Crews lock each drone arm into the hull by hand, with wet or gloved fingers. This part does the locking and stays on the arm when the arm is off.

Measured outward from the socket's mouth: the socket carries an external thread M46 × 1.5 from 0 to −10 mm, and the hull's skin, 48 mm across, ends at about −12.7 mm. The arm's flange, 43.6 mm across and 3 mm thick, sits on the mouth. Beyond it the arm is 40 mm across, with a 1.5 mm O-ring in a groove of 38 mm root at 5.5 mm, there to add drag. Screw heads stand on the arm from 20.6 mm outward.

The arm's fit in its socket carries the bending. If that fit wears, up to 28 N m could reach this part. Rotors shake it at 30 Hz and more. Six per aircraft, 360 a year.

I turn it from 6061-T6 bar, mill the grip, tumble it and anodise it black.

It is 20 mm long, from −12 to +8 mm, which stops just short of the hull's skin. The thread runs 12 mm and comes free after eight turns. The collar then stands 12 mm further out, and the screw heads leave it 12.6 mm, so it unscrews fully and still stays on the arm.

A rim of 40.5 mm bore pushes on the flange. It squeezes the O-ring from 1.5 to 1.25 mm, and that drag resists shaking loose. A relief 3 mm long lets the thread tool run out before the rim.

If all 28 N m came here, the rim would pull with 28 ÷ 0.0436 = 640 N on one side, little for 10 mm of engaged M46 thread.

Outside it is 52 mm across with 18 shallow flutes, 0.8 mm deep, for wet fingers. They leave 2 mm of wall at the relief.

The model, in CadQuery:

```python
"""Locking collar."""

import cadquery as cq

THREAD_D = 46
RELIEF = 3
FLANGE_T = 3
COLLAR_D, COLLAR_Z, COLLAR_LIP_D = 52, (-12, 8), 40.5
FLUTES, FLUTE_D, FLUTE_DEPTH, FLUTE_L = 18, 8, 0.8, 15
COLLAR_SKIN = [(COLLAR_D - 2, COLLAR_Z[0]), (COLLAR_D, COLLAR_Z[0] + 1), (COLLAR_D, COLLAR_Z[1] - 2), (COLLAR_D - 4, COLLAR_Z[1])]
COLLAR_LIP = [(COLLAR_LIP_D + 0.6, FLANGE_T), (COLLAR_LIP_D, FLANGE_T + 0.8), (COLLAR_LIP_D, COLLAR_Z[1])]


def turned(points):
    """A turned piece, from the diameters and heights of its section."""
    section = cq.Workplane("XZ").polyline([(d / 2, z) for d, z in points]).close()
    return section.revolve(360, (0, 0, 0), (0, 1, 0))


thread = [(THREAD_D, COLLAR_Z[0]), (THREAD_D, FLANGE_T - RELIEF), (THREAD_D + 0.4, FLANGE_T - RELIEF), (THREAD_D + 0.4, FLANGE_T)]
collar = turned(COLLAR_SKIN[::-1] + thread + COLLAR_LIP)
flutes = (
    cq.Workplane("XY")
    .workplane(offset=COLLAR_Z[1])
    .polarArray((COLLAR_D + FLUTE_D) / 2 - FLUTE_DEPTH, 0, 360, FLUTES)
    .circle(FLUTE_D / 2)
    .extrude(-FLUTE_L)
)

result = collar.cut(flutes)
```
